A lever limit switch at each end of a rail vehicle tells it that the track is running out. It needs a bracket on the frame. Measure from the middle of the switch: u toward the vehicle's end, v upward.

- Switch: EN 50041, two M5 screws at diagonal corners of a 30 x 60 mm pattern. The diagonal is reversed at the other end of the vehicle.
- Its cable goes back through the bracket at u = 0, v = -33.
- The frame's end plate has its inner face at u = 32, from v = -90 to -21.
- A wheel's tread comes to u = -33 at v = -5.
- Above v = -15 the end cover leans inward at 9.5°; its inner face starts at u = 44.
- The lever's force is a few newtons, but the vehicle shakes.
- Two on each vehicle, 700 a year. One design should serve both ends.

There is hardly any load, so the M5 thread decides the thickness: 6 mm of S355 gives it seven turns. The plate is laser-cut, tapped, and welded by its edge to the end plate over 44 mm.

To serve both ends it has four threads, at all corners of the 30 x 60 mm pattern, and each switch uses one diagonal. That saves a second part number for two extra holes.

The outline follows its neighbours. The back edge at u = -24 stays 9 mm clear of the wheel. Above the weld, the front edge leans back by 11 mm over 66 mm, the same slope as the cover, so the gap stays even. A 12 mm hole at v = -33 passes the cable.

The model, in FreeCAD:

```python
"""Switch plate."""

import FreeCAD as App
import Part
from FreeCAD import Vector

END_Y, END_T, END_TOP, SKIRT_T = 1072, 12, 84, 3
NOSE_Y = END_Y - SKIRT_T - END_T
SWITCH_Y = 1025
SWITCH_Z = 105
SWITCH_LEAD_Z = 72
SWITCH_SCREWS = [(-15, -30), (15, 30)]
BRACKET_T = 6
SIDES = (-1, 1)


def holes(d, places, depth=50):
    """Holes that reach depth to either side of their places."""
    return [Part.makeCylinder(d / 2, 2 * depth, Vector(u, v, -depth)) for u, v in places]


def make_switch_plate():
    """Flat about the switch's middle, with +x toward the end of the vehicle."""
    front = NOSE_Y - SWITCH_Y
    points = [(-24, -65), (front, -65), (front, END_TOP - SWITCH_Z), (front - 11, 45), (-24, 45)]
    wire = Part.makePolygon([Vector(u, v, 0) for u, v in points + points[:1]])
    plate = Part.Face(wire).extrude(Vector(0, 0, BRACKET_T))

    rounded = [Vector(u, v, BRACKET_T / 2) for u, v in (points[0], points[3], points[4])]
    corners = [e for e in plate.Edges if any(e.CenterOfMass.distanceToPoint(p) < 0.01 for p in rounded)]
    plate = plate.makeFillet(5, corners)

    cutters = holes(5, [(s * u, v) for u, v in SWITCH_SCREWS for s in SIDES])
    cutters += holes(12, [(0, SWITCH_LEAD_Z - SWITCH_Z)])
    return plate.cut(cutters)


result = make_switch_plate()
Part.show(result)
```
